Six UV tubes (8 W, 312 nm) light a gel from below. They need a carrier that also reflects their light upward. Datum: centre of the face that the lamp holders stand on; x along the tubes, z up.

- Twelve holders with 5 x 14 snap-in feet, for 1 mm sheet, at x = ±148.6, y = ±18, ±54, ±90.
- M3 threads from above for reflector strips: at x = 80, y = -54 to 90, and at x = -80, y = -90 to 54, every 36.
- M3 threads from below: ballasts at x = ±60, y = 0 and ±72; thermostat at x = ±12, y = 36. An M4 earth point at x = -110, y = -36.
- The housing is 316.8 x 277 inside. M4 screws come through its end walls at y = ±72, z = 14.
- A baffle meets the underside at y = 110. Fan air must cross the tubes from rear to front.
- Free height above: 34. Up to 60 °C; about 5 N of fittings.
- 300 a year.

Bare aluminium reflects 312 nm well and needs no coating, so carrier and reflector can be one piece. I choose 5052-H32 because it bends without cracking, and 1 mm because the holders' feet snap into that.

The pan is 310.8 x 224 mm with four 30 mm walls, which turn the tubes' sideways light upward. Its front edge just passes the baffle, so little air slips by underneath. Each long wall has twelve 16 x 10 mm slots, centred 11 mm above the base, and the air crosses the tubes through them.

The end walls stand 3 mm from the housing. M4 standoffs pressed into them, in 7.1 mm holes, bridge that gap and take the screws from outside.

The holders' openings are 5.2 x 14.2 mm. Eighteen pressed-in M3 nuts serve strips, ballasts and thermostat, because 1 mm of aluminium holds no thread. The earth stud has a hole of its own.

CAD program (build123d, mm):

```python
"""Lamp pan. Its four walls are the side and end reflectors; the long ones are slotted for the air.

The origin is the centre of the base's underside, 1 mm below the brief's datum."""

from build123d import *

WIDTH, HEIGHT, FOOT = 400, 635, 10
DEPTH = 380
SHEET, THIN, THICK = 1.5, 1, 2  # every bend has an inside radius of one thickness
FIT, COAT = 0.4, 0.1  # play a side where one folded pan goes over another, and the room that powder takes on a face
TOP, MID, SIDE_X = FOOT + HEIGHT, DEPTH / 2, WIDTH / 2
LENS_Y = MID
CEILING_Z = 466
HATCH, HATCH_Y, HATCH_LAP = (276, 262), 222, 17
SEAM_Z = 448
PORT_X = 176
PORT_Z = 568
PORT_SCREWS = 109
SERVICE_LABEL_Z = 565
DOOR_W = WIDTH
DOOR_T = 20
FACE_Y, DOOR_GAP = DEPTH + THICK, 4.5
LINER_Y = FACE_Y + DOOR_GAP
HINGE_Z = (70, 238, 406)
HINGE_SCREWS = 25
LEAF_T = 4
HINGE_X, HINGE_Y = SIDE_X + LEAF_T, FACE_Y + DOOR_GAP / 2
SWITCH_X = -170
SWITCH_Z = 478
PIN_HOLE = 4.5
TABLE_W, TABLE_D, TABLE_H, TABLE_Z = 320, 280, 104, 42
PAN_Z, PAN_D, PAN_H, PAN_STANDOFF = TABLE_Z + 58, 224, 30, 4
PAN_W = TABLE_W - 2 * (SHEET + COAT + PAN_STANDOFF - THIN)
TUBES = 6
TUBE_PITCH = 36
TUBE_L = 288
HOLDER_X, HOLDER_FOOT = TUBE_L / 2 + 4.6, (5, 14)
RIDGE_TAB_X = 80
BALLAST = (110, 30, 22)
THERMOSTAT_SCREWS = 24
PAN_VENT = (16, 10)
TABLE_INLET_X = -100
CLIP_X, CLIP_Z, CLIP_SLANT = 0, TABLE_Z + 38, 30
SLIDE_T = 12.7
SLIDE_Z = TABLE_Z + 20
RAIL_X = TABLE_W / 2 + SLIDE_T + SHEET
PLATE_T = 16
HEAD_COUNTERBORE = (9, 5.4)
HEAD_Z = TOP + PLATE_T
PCB_T = 1.6
BOARD_STANDOFF = 16
BOARD_Y = 2
BOARD_Z = 474
BOARD_HOLES = [(8, 5), (50, 5), (8, 54), (8, 124), (50, 124), (50, 80)]
BAR_Z = 340
BAR_STANDOFF = 6
BAR_HOLES = (-100, 0, 100)
UP, DOWN, RIGHT, LEFT, FRONT, REAR = (0, 0, 1), (0, 0, -1), (1, 0, 0), (-1, 0, 0), (0, 1, 0), (0, -1, 0)
ON = (Align.CENTER, Align.CENTER, Align.MIN)
ONWARD = (Align.CENTER, Align.MIN, Align.MIN)
BOTH = (1, -1)
CUT = Mode.SUBTRACT


def at(x, y, z, normal=UP, along=None):
    """A place whose z axis is normal and whose x axis is along."""
    return Plane((x, y, z), x_dir=along or (FRONT if normal[0] else RIGHT), z_dir=normal).location


def behind(seats, grip):
    """The far side of a joint, where its nut sits."""
    return [seat * Pos(0, 0, -grip) * Rot(180, 0, 0) for seat in seats]


COVER = at(0, HATCH_Y, CEILING_Z - SHEET, DOWN)
PAN = at(0, LENS_Y, PAN_Z)
GLASS_Z = TABLE_Z + TABLE_H
SLIDES = [at(s * TABLE_W / 2, MID, SLIDE_Z, (s, 0, 0)) for s in BOTH]
TUBE_Y = [LENS_Y + (i - (TUBES - 1) / 2) * TUBE_PITCH for i in range(TUBES)]
HOLDERS = [at(s * HOLDER_X, y, PAN_Z + THIN, UP, (s, 0, 0)) for y in TUBE_Y for s in BOTH]
RIDGES = [at(0, y + TUBE_PITCH / 2, PAN_Z + THIN) for y in TUBE_Y[:-1]]
BALLASTS = [at(0, y + TUBE_PITCH / 2, PAN_Z, DOWN, LEFT) for y in TUBE_Y[::2]]
TABLE_REAR = LENS_Y - TABLE_D / 2
THERMOSTAT = at(0, LENS_Y + TUBE_PITCH, PAN_Z, DOWN)
CORD_CLIP = at(CLIP_X, TABLE_REAR, CLIP_Z, REAR) * Rot(0, 0, CLIP_SLANT)
CONTROL = at(SIDE_X - BOARD_STANDOFF, BOARD_Y, BOARD_Z, LEFT)
BARS = [at(s * (SIDE_X - BAR_STANDOFF), LENS_Y, BAR_Z, (-s, 0, 0), (0, 0, s)) for s in BOTH]
ROOF_SEATS = [at(x, -SHEET, TOP - 9.5, REAR) for x in (-165, 0)]
CEILING_SEATS = [at(s * 121, -SHEET, SEAM_Z + 6.5, REAR) for s in BOTH]
INLET_SEATS = [at(-135, -SHEET, 560, REAR)]
PORT_SEATS = [at(PORT_X, -SHEET, PORT_Z + s * PORT_SCREWS / 2, REAR) for s in BOTH]
FOOT_SEATS = [at(s * (SIDE_X - 13), y, FOOT - 4, DOWN) for s in BOTH for y in (25, DEPTH - 20)]
RAIL_STUDS = [at(s * (RAIL_X - 24), y, FOOT) for s in BOTH for y in (30, DEPTH - 30)]
COVER_SEATS = [COVER * seat * Pos(0, 0, THIN) for seat in GridLocations(HATCH[0] + HATCH_LAP, HATCH[1] / 2 - 6, 2, 3)]
OUTER_SEATS = [slide * Pos(x, 0, SLIDE_T - 1.5) * Rot(180, 0, 0) for slide in SLIDES for x in (-155, 155)]
INNER_SEATS = [slide * Pos(x, 0, 1.5) for slide in SLIDES for x in (-100, 100)]
PAN_SEATS = [at(s * TABLE_W / 2, LENS_Y + k * 2 * TUBE_PITCH, PAN_Z + PAN_H / 2, (s, 0, 0)) for s in BOTH for k in BOTH]
FRAME_SEATS = [at(s * (TABLE_W / 2 + FIT + THIN), LENS_Y + k * 50, GLASS_Z - 10, (s, 0, 0)) for s in BOTH for k in BOTH]
RIDGE_SEATS = [ridge * Pos(s * RIDGE_TAB_X, s * TUBE_PITCH / 2, THIN) for ridge in RIDGES for s in BOTH]
BALLAST_SEATS = [ballast * Pos(s * (BALLAST[0] / 2 + 5), 0, 2) for ballast in BALLASTS for s in BOTH]
THERMOSTAT_SEATS, CLIP_SEATS = [THERMOSTAT * Pos(s * THERMOSTAT_SCREWS / 2, 0, THIN) for s in BOTH], [CORD_CLIP * Pos(0, 0, SHEET)]
JAMB_SEATS, LEAF_SEATS = ([at(HINGE_X, HINGE_Y + way * HINGE_SCREWS / 2, z + s * HINGE_SCREWS / 2, RIGHT) for z in HINGE_Z for s in BOTH]
                          for way in (-1, 1))
LINER_SEATS = [at(-DOOR_W / 2, LINER_Y + DOOR_T / 2, z, LEFT) for z in HINGE_Z]
HEAD_SEATS = [at(x, y, HEAD_Z - HEAD_COUNTERBORE[1]) for x, y in ((-108, 102), (-108, 220), (48, 170), (48, 220))]
BOARD_SEATS = [CONTROL * Pos(u, -v, PCB_T) for u, v in BOARD_HOLES]
BAR_SEATS = [bar * Pos(0, y, PCB_T) for bar in BARS for y in BAR_HOLES]
JAMB_STUDS = [at(s * (SIDE_X - 12), FACE_Y, z, REAR) for s in BOTH for z in (100, 250, 400, 590)]
ARCH_STUDS, LINTEL_STUDS, SILL_STUDS = ([at(s * x, FACE_Y, z, REAR) for s in BOTH] for x, z in ((70, TOP - 9.5), (90, CEILING_Z - 14), (90, FOOT + 14)))
FRONT_STUDS = JAMB_STUDS + ARCH_STUDS + LINTEL_STUDS + SILL_STUDS
BONDS = {**{f"to {name}": (at(x, y, CEILING_Z - SHEET), SHEET)
            for name, x, y in (("inlet", -105, 30), ("table", 50, 30), ("panel", -40, 30), ("front", 170, 310))},
         "to door": (at(SIDE_X, 335, 390, LEFT), SHEET), "door": (at(150, LINER_Y + SHEET, 280, REAR, UP), SHEET),
         "panel": (at(0, -SHEET, SERVICE_LABEL_Z, FRONT, LEFT), SHEET), "front": (at(50, FACE_Y, 490, REAR), THICK),
         "table": (at(TABLE_INLET_X - 25, LENS_Y - 2 * TUBE_PITCH + 22, TABLE_Z), SHEET), "pan": (at(-110, LENS_Y - TUBE_PITCH, PAN_Z + THIN, DOWN), THIN)}
EARTH_STUDS = {name: stud for name, (stud, t) in BONDS.items()}
CEILING_BONDS = list(BONDS)[:4]
CLINCH_HOLE = {"Clinch nut M4": 5.4, "Clinch nut M3": 4.2, "Stud": 4, "Earth stud": 4, "Board standoff": 4.2, "Bar standoff": 4.2,
               "Pan standoff": 7.1, "Door pin": PIN_HOLE}
BAR_FEET = [seat * Pos(0, 0, -PCB_T - BAR_STANDOFF) for seat in BAR_SEATS]
PRESSED = {
    "Right side-1": {"Earth stud": [EARTH_STUDS["to door"]], "Bar standoff": BAR_FEET[:3],
                     "Board standoff": [seat * Pos(0, 0, -PCB_T - BOARD_STANDOFF) for seat in BOARD_SEATS]},
    "Left side-1": {"Bar standoff": BAR_FEET[3:]},
    "Floor-1": {"Clinch nut M4": behind(FOOT_SEATS, 4 + SHEET), "Stud": RAIL_STUDS},
    "Roof-1": {"Clinch nut M4": behind(ROOF_SEATS, 2 * SHEET) + behind(HEAD_SEATS, PLATE_T - HEAD_COUNTERBORE[1] + SHEET)},
    "Service panel-1": {"Earth stud": [EARTH_STUDS["panel"]]},
    "Ceiling-1": {"Clinch nut M4": behind(CEILING_SEATS, 2 * SHEET) + behind(COVER_SEATS, THIN + SHEET),
                  "Earth stud": [EARTH_STUDS[name] for name in CEILING_BONDS]},
    "Inlet plate-1": {"Clinch nut M4": behind(INLET_SEATS, 2 * SHEET)},
    "Connector plate-1": {"Clinch nut M3": behind(PORT_SEATS, 2 * SHEET)},
    "Front panel-1": {"Stud": FRONT_STUDS, "Earth stud": [EARTH_STUDS["front"]]},
    "Door liner-1": {"Clinch nut M4": behind(LEAF_SEATS, LEAF_T + THIN + FIT + SHEET) + behind(LINER_SEATS, THIN + FIT + SHEET),
                     "Earth stud": [EARTH_STUDS["door"]], "Door pin": [at(SWITCH_X, LINER_Y + SHEET, SWITCH_Z, REAR)]},
    "Slide bracket-1": {"Clinch nut M4": behind(OUTER_SEATS[:2], 1.5 + SHEET)},
    "Slide bracket-2": {"Clinch nut M4": behind(OUTER_SEATS[2:], 1.5 + SHEET)},
    "Table housing-1": {"Clinch nut M4": behind(INNER_SEATS, 1.5 + SHEET) + behind(FRAME_SEATS, THIN + FIT + SHEET) + behind(CLIP_SEATS, 2 * SHEET),
                        "Earth stud": [EARTH_STUDS["table"]]},
    "Lamp pan-1": {"Pan standoff": [seat * Pos(0, 0, -SHEET - COAT - PAN_STANDOFF) for seat in PAN_SEATS], "Earth stud": [EARTH_STUDS["pan"]],
                   "Clinch nut M3": behind(RIDGE_SEATS + THERMOSTAT_SEATS, 2 * THIN) + behind(BALLAST_SEATS, 2 + THIN)}}


def holes(home, places, d, reach=6):
    """Round holes through the piece that stands at home."""
    with Locations(*[home.inverse() * place for place in places]):
        Cylinder(d / 2, 2 * reach, mode=CUT)


def cutouts(home, places, w, h):
    with Locations(*[home.inverse() * place for place in places]):
        Box(w, h, 8, mode=CUT)


def clinch_holes(home, sheet):
    for fastener, places in PRESSED[sheet].items():
        holes(home, places, CLINCH_HOLE[fastener], 2)


def bend(length, t, angle=90):
    """The curved metal of a bend that starts on the x axis and runs toward +y."""
    with BuildPart() as curve:
        with BuildSketch(Plane.XZ):
            Rectangle(length, t, align=(Align.CENTER, Align.MIN))
        revolve(axis=Axis((0, 0, 2 * t), RIGHT), revolution_arc=angle)
    return curve.part


def past_bend(t, angle=90):
    return Pos(0, 0, 2 * t) * Rot(angle, 0, 0) * Pos(0, 0, -2 * t)


def tray(w, d, t, **flanges):
    """A sheet of w x d outside, with flanges (height, length) folded up at its edges N, S, E and W."""
    lost = {side: 2 * t * (side in flanges) for side in "NSEW"}
    flat_w, flat_d = w - lost["E"] - lost["W"], d - lost["N"] - lost["S"]
    with BuildPart() as sheet:
        with Locations(((lost["W"] - lost["E"]) / 2, (lost["S"] - lost["N"]) / 2)):
            Box(flat_w, flat_d, t, align=ON)
        for side, (height, length) in flanges.items():
            reach, span = (d, flat_w) if side in "NS" else (w, flat_d)
            edge = Rot(0, 0, 90 * "NWSE".index(side)) * Pos(0, reach / 2 - 2 * t)
            add(edge * bend(min(length, span), t))
            with Locations(edge * past_bend(t)):
                Box(length, height - 2 * t, t, align=ONWARD)
    return sheet.part


def pan(w, d, t, height):
    """A tray whose four flanges close at the corners."""
    long, short = (height, w - 2 * t - 0.4), (height, d - 2 * t - 0.4)
    return tray(w, d, t, N=long, S=long, E=short, W=short)


with BuildPart() as reflector:
    add(pan(PAN_W, PAN_D, THIN, PAN_H))
    cutouts(PAN, [at(0, LENS_Y + s * PAN_D / 2, PAN_Z + 12, FRONT) * slot for s in BOTH for slot in GridLocations(24, 0, 12, 1)], *PAN_VENT)
    cutouts(PAN, HOLDERS, HOLDER_FOOT[0] + 0.2, HOLDER_FOOT[1] + 0.2)
    clinch_holes(PAN, "Lamp pan-1")

result = reflector.part
```
